A hard nylon pad presses on the top of a visitor's shoe with a strap pull of 300 N. It needs a soft lining.

- The pad's inner face is a strip 171 mm long: 54 mm flat, 63 mm round a 25 mm radius, then 54 mm flat.
- It is 32 mm wide at both ends and widens smoothly to 54 mm between 60 and 111 mm.
- Three countersunk screws, with heads 9 mm across, sit in that face on its centreline at 35, 140 and 156 mm from one end. Staff must be able to undo them with the lining in place.
- The pad's two long edges must not touch the shoe.
- It gets sweaty and is wiped down between visitors. Forty are needed a year.

Since the pad's edge is what would dig in, the foam is 3 mm wider than the pad everywhere, 1.5 mm a side. At the two ends it stops 4 mm short.

A thickness of 3 mm softens the pad while keeping the strap's pull direct. The foam is closed-cell EVA, which soaks up no sweat and wipes clean. It is laser-cut flat and shaped hot to the pad, because a flat strip glued round a 25 mm radius would keep pulling at its ends.

Three 10 mm holes line up with the screws. They clear the 9 mm heads, so a driver reaches them without tearing the foam off.

CAD program (CadQuery, mm):

```python
"""Instep cushion.

x runs across the foot, y toward the pad's crown and z across the strip. The origin lies midway between the pad's two ends, 53 mm below them.
Places along the pad count on its inner face, from the end at -x.
"""

import math
import cadquery as cq

HEEL_HALF = 46
PAD_T = 3.5
CUSHION_T = 3
CUSHION_RIM = 1.5
INSTEP_PAD_W, INSTEP_END_W, INSTEP_FLARE = 54, 32, 60
CUSHION_SHORT = 4
INSTEP_RISE, INSTEP_SHOULDER, INSTEP_FLAT, ADJUSTER_FLAT = 42, (40, -18), 54, 73
INSTEP_SEAT_IN = 3
TAB_AT = 35
DRIVER_HOLE = 10
RATCHET_SCREWS = (12, 28)


def direction(degrees):
    return cq.Vector(math.cos(math.radians(degrees)), math.sin(math.radians(degrees)), 0)


class Track:
    """A line in the XY plane, of straights and tangent arcs (radius, degrees; left is positive). Offsets count to its left."""

    def __init__(self, start, heading, legs):
        self.legs, self.length, point = [], 0, cq.Vector(start)
        for leg in legs:
            radius, turn = leg if isinstance(leg, tuple) else (0, 0)
            run = radius * math.radians(abs(turn)) if turn else leg
            self.legs.append((self.length, run, turn, point, heading))
            self.length += run
            point, heading = self.point(self.length), heading + turn

    def _leg(self, s):
        return next((leg for leg in reversed(self.legs) if s >= leg[0]), self.legs[0])

    def start(self, leg):
        return self.legs[leg][0]

    def heading(self, s):
        begin, run, turn, _, heading = self._leg(s)
        return heading + turn * (s - begin) / run

    def along(self, s):
        return direction(self.heading(s))

    def left(self, s):
        return direction(self.heading(s) + 90)

    def point(self, s, offset=0):
        begin, run, turn, point, heading = self._leg(s)
        half = math.radians(turn * (s - begin) / run / 2)
        chord = (s - begin) * (math.sin(half) / half if half else 1)
        return point + direction(heading + math.degrees(half)) * chord + self.left(s) * offset

    def plane(self, s, offset=0):
        return cq.Plane(self.point(s, offset), self.along(s), self.left(s))

    def spans(self, s0, s1):
        cut = [(max(s0, begin), min(s1, begin + run), turn) for begin, run, turn, *_ in self.legs]
        return [span for span in cut if span[1] - span[0] > 1e-6]

    def sections(self, width, thick, offset, s0, s1):
        """For each leg, the cross sections of a strip whose width changes along it, centred at that offset."""
        for a, b, turn in self.spans(s0, s1):
            count = max(round((b - a) / 6), round(abs(self.heading(b) - self.heading(a)) / 12), 3) if turn else max(round((b - a) / 12), 3)
            places = [a + (b - a) * k / count for k in range(count + 1)]
            yield [
                cq.Workplane(cq.Plane(self.point(s, offset), cq.Vector(0, 0, 1), self.along(s))).rect(width(s), thick).val()
                for s in places
            ]


def eased(rows):
    """A smooth run through (place, size) rows, level at each of them."""
    def size(s):
        (a, u), (b, v) = next((pair for pair in zip(rows, rows[1:]) if s <= pair[1][0]), rows[-2:])
        f = min(max((s - a) / (b - a), 0), 1)
        return u + (v - u) * f * f * (3 - 2 * f)
    return size


ADJUSTER = Track((-HEEL_HALF, 0, 0), 90, [INSTEP_RISE, INSTEP_SHOULDER, ADJUSTER_FLAT])
INSTEP_PAD_FROM = ADJUSTER.point(ADJUSTER.start(2), -PAD_T)
INSTEP_SLOPE = ADJUSTER.heading(ADJUSTER.length)
INSTEP_CROWN = -(INSTEP_PAD_FROM.x + INSTEP_FLAT * math.cos(math.radians(INSTEP_SLOPE))) / math.sin(math.radians(INSTEP_SLOPE))
INSTEP_PAD = Track(INSTEP_PAD_FROM, INSTEP_SLOPE, [INSTEP_FLAT, (INSTEP_CROWN, -2 * INSTEP_SLOPE), INSTEP_FLAT])
instep_pad_width = eased([(0, INSTEP_END_W), (INSTEP_FLARE, INSTEP_PAD_W), (INSTEP_PAD.length - INSTEP_FLARE, INSTEP_PAD_W), (INSTEP_PAD.length, INSTEP_END_W)])
INSTEP_CUSHION = (CUSHION_SHORT, INSTEP_PAD.length - CUSHION_SHORT)
INSTEP_SCREWS = [TAB_AT, *[INSTEP_PAD.length - INSTEP_SEAT_IN - x for x in RATCHET_SCREWS]]


def cushion_width(pad_width):
    return lambda s: pad_width(s) + 2 * CUSHION_RIM


track = INSTEP_PAD
span = INSTEP_CUSHION
pad_width = instep_pad_width
screws = INSTEP_SCREWS

foam = cq.Workplane()
for sections in track.sections(cushion_width(pad_width), CUSHION_T, -CUSHION_T / 2, *span):
    foam = foam.union(cq.Workplane(obj=cq.Solid.makeLoft(sections)))

for s in screws:  # the screws come out without tearing it off
    foam = foam.cut(cq.Workplane(track.plane(s)).circle(DRIVER_HOLE / 2).extrude(-2 * CUSHION_T))

result = foam
```
